A spraying drone's frame is a ladder of box beams. This piece joins two of them at the starboard rear and carries an arm hinge and a landing leg.

Datum: centre of the rear beam, x to starboard, y forward along the frame, which rises 23°, z upward and square to the frame, in mm.

1. Rear beam along x, ending at x = 180. Side beam along y at x = 195, starting at y = 58. Both are 30 wide, 60 high, 2 wall.
2. M6 cross bolts: rear beam at x = 136, z = -19 and x = 168, z = 19; side beam at y = 102, z = -19 and y = 70, z = 19.
3. Hinge seat centred on (216, 9, -3), facing 24° aft of starboard and 19° up. Four M8 screws, 34 × 36 apart, the 34 along (0.48, 0.85, -0.23). The arm's lock hooks a pin, 12 thick and 46 long, behind the hinge at (191, -30, 7), parallel to the 36; the block must clear it.
4. Leg foot on the plane z = -56, with M6 screws at (233, 25) and (187, 5).
5. A 25 mm cable way from the seat's centre to (180, 37, -8).
6. Loads: 575 N of lift, 890 mm out from the seat; 650 N at the leg in landing.
7. 20,000 a year, outdoors among fertilisers.

The hinge seat takes 575 × 0.89 = 512 N m and must pass it into two thin-walled beams. I want a solid block with long plugs, not a welded bracket. At 20,000 a year a drop forging in 6061-T6 pays for its dies and gives sound metal round the threads.

The dies part at the beams' mid-height, and the block's sides draft 1.5° from there. Two plugs of 25.8 × 55.8 mm reach 57 mm into the beams with 0.1 mm of play a side, so that the M6 bolts can clamp the beam's walls on to metal. A forging can't hold 0.1 mm, and even 1° of draft would open the play to 0.43 mm at the bolts, too much for a 2 mm wall to close without yielding. So the plugs are forged with at least 1 mm of stock a side and milled to size, with parallel sides.

Each plug is pocketed from above and below to an 8 mm web. That saves weight, but at the top and bottom, where the bending stress is highest, and leaves the load to two side walls at least 5 mm thick. Less a bolt hole they keep a section modulus of about 4,200 mm³, so even the whole 512 N m in one plug gives about 120 MPa, against 275 MPa at yield. A further pocket lightens the top of the block.

The hinge seat looks partly upward all the way down to the foot, so the upper die forms it at its compound angle. There, and at the cut that clears the lock's pin, the parting line must leave mid-height and follow the face's edges down, by 56 mm at the seat; a flat one would lock the block in the lower die. The M8 threads run 15 mm deep, nearly twice their diameter, because aluminium threads are weaker than the screws. A jig then drills the cable way and all the holes.

CAD program (CadQuery, mm):

```python
"""Rear corner right."""

import cadquery as cq

DRAFT = 1.5                                   # moulded, die-cast and forged faces
CLEAR = {3: 3.4, 4: 4.5, 5: 5.5, 6: 6.6, 8: 9}
PITCH = {3: 0.5, 4: 0.7, 5: 0.8, 6: 1, 8: 1.25, 10: 1.5}
SIDES = (1, -1)
FRAME_ORIGIN, FRAME_SLOPE = (0, 18, 306), 23
BEAM_W, BEAM_H, BEAM_WALL = 30, 60, 2
BAY = 180                                     # half width between the side beams
SIDE_X = BAY + BEAM_W / 2
SIDE_FROM = 58
SPIGOT, SPIGOT_PLAY, CORNER_H = 57, 0.1, 34
CORNER_BOLTS = ((44, -19), (12, 19))          # from the beam's end, height
CABLE_WAY = 25
ARM_OFFSET = 42                               # pin to tube axis
PIN, LEAN, RISE, SPREAD = (262, 50, 316), 11, 1.5, -29
FORK_BACK = -30
FORK_BOLTS = [(-ARM_OFFSET + 17 * i, 18 * k) for i in SIDES for k in SIDES]
FOOT_SCREW = 25
SKID_END = (300, -55, 14)
FRAME = cq.Location(FRAME_ORIGIN, (1, 0, 0), FRAME_SLOPE)
Z = cq.Vector(0, 0, 1)

OUTLINE = [(BAY, -30), (232, -22), (262, 46), (214, SIDE_FROM), (BAY, SIDE_FROM)]
BELOW = 56
LEG = (210, 15)
WAY_OUT = (BAY, 37, -8)
RELIEF = 120


def point(place, *p):
    return cq.Vector((place * cq.Location(p)).toTuple()[0])


def drilled(at, along, d, depth):
    r = d / 2
    shank = cq.Solid.makeCylinder(r, depth + 1, at - along, along)
    tip = cq.Solid.makeCone(r, 0, 0.6 * r, at + along * depth, along)
    return cq.Workplane(obj=shank).union(cq.Workplane(obj=tip))


def tapped(at, along, size, thread):
    """A metric thread of that depth, with its core hole three pitches deeper."""
    core = round((size - PITCH[size]) * 20 + 0.01) / 20
    mouth = cq.Solid.makeCylinder(size / 2, thread + 1, at - along, along)
    return drilled(at, along, core, thread + 3 * PITCH[size]).union(cq.Workplane(obj=mouth))


# The fork's axes, seen from the frame
seat = (
    FRAME.inverse
    * cq.Location(PIN)
    * cq.Location((0, 0, 0), (1, 0, 0), RISE)
    * cq.Location((0, 0, 0), (0, 1, 0), -LEAN)
    * cq.Location((0, 0, 0), (0, 0, 1), SPREAD)
)

# Two spigots go into the beams; the slanted pad carries the hinge fork
w, h = BEAM_W / 2 - BEAM_WALL - SPIGOT_PLAY, BEAM_H / 2 - BEAM_WALL - SPIGOT_PLAY

face = cq.Face.makeFromWires(cq.Wire.makePolygon([cq.Vector(*p) for p in OUTLINE], close=True))
profile = face.fillet2D(3, [v for v in face.Vertices() if v.Center().x > 220]).outerWire()
corner = (
    cq.Workplane("XY").add(profile).toPending().extrude(CORNER_H, taper=DRAFT)
    .union(cq.Workplane("XY").add(profile).toPending().extrude(-BELOW, taper=DRAFT))
)

fork_plane = cq.Plane(seat)
corner = (
    corner
    .cut(cq.Workplane(fork_plane).pushPoints([(15, -40)]).box(90, 240, 180))
    .cut(cq.Workplane(fork_plane).pushPoints([(-RELIEF / 2, -120.5)]).box(RELIEF, 79, 180))
)

# the spigots as milled, with parallel sides; the forging has at least 1 mm of stock a side here
cross_spigot = (
    cq.Workplane("XY")
    .box(SPIGOT + 8, 2 * w, 2 * h)
    .edges("|Z").fillet(3)
    .translate((BAY - (SPIGOT - 8) / 2, 0, 0))
)
side_spigot = (
    cq.Workplane("XY")
    .box(2 * w, SPIGOT + 8, 2 * h)
    .edges("|Z").fillet(3)
    .translate((SIDE_X, SIDE_FROM + (SPIGOT - 8) / 2, 0))
)
corner = corner.union(cross_spigot).union(side_spigot)

cross_recess = cq.Sketch().rect(SPIGOT - 8, 2 * w - 10).vertices().fillet(5)
side_recess = cq.Sketch().rect(2 * w - 10, SPIGOT - 8).vertices().fillet(5)
for k in SIDES:
    corner = corner.cut(
        cq.Workplane("XY", origin=(BAY - SPIGOT / 2 + 1, 0, k * h))
        .placeSketch(cross_recess)
        .extrude(k * (4 - h), taper=3)
    ).cut(
        cq.Workplane("XY", origin=(SIDE_X, SIDE_FROM + SPIGOT / 2 - 1, k * h))
        .placeSketch(side_recess)
        .extrude(k * (4 - h), taper=3)
    )

pocket = cq.Sketch().rect(20, 29).vertices().fillet(6)
corner = corner.cut(
    cq.Workplane("XY", origin=(197, 36.5, CORNER_H))
    .placeSketch(pocket)
    .extrude(22 - CORNER_H, taper=5)
)

# Cable way
mouth = point(seat, FORK_BACK, -ARM_OFFSET, 0)
run = cq.Vector(*WAY_OUT) - mouth
along = run.normalized()
corner = corner.cut(drilled(mouth - along * 4, along, CABLE_WAY, run.Length + 16))

# Fork bolts
inward = (point(seat, -1, 0, 0) - point(seat, 0, 0, 0)).normalized()
for p in FORK_BOLTS:
    corner = corner.cut(tapped(point(seat, FORK_BACK, *p), inward, 8, 15))

# Foot screws, across the lean of the leg
foot = cq.Vector(*LEG, -BELOW)
leg = point(FRAME.inverse, *SKID_END) - foot
across = cq.Vector(leg.y, -leg.x, 0).normalized()
for s in SIDES:
    corner = corner.cut(tapped(foot + across * (s * FOOT_SCREW), Z, 6, 14))

# Beam bolts
cross_bolts = (
    cq.Workplane("XZ")
    .pushPoints([(BAY - back, z) for back, z in CORNER_BOLTS])
    .circle(CLEAR[6] / 2)
    .extrude(BEAM_W / 2, both=True)
)
side_bolts = (
    cq.Workplane("YZ", origin=(SIDE_X, 0, 0))
    .pushPoints([(SIDE_FROM + back, z) for back, z in CORNER_BOLTS])
    .circle(CLEAR[6] / 2)
    .extrude(BEAM_W / 2, both=True)
)

result = corner.cut(cross_bolts).cut(side_bolts)
```
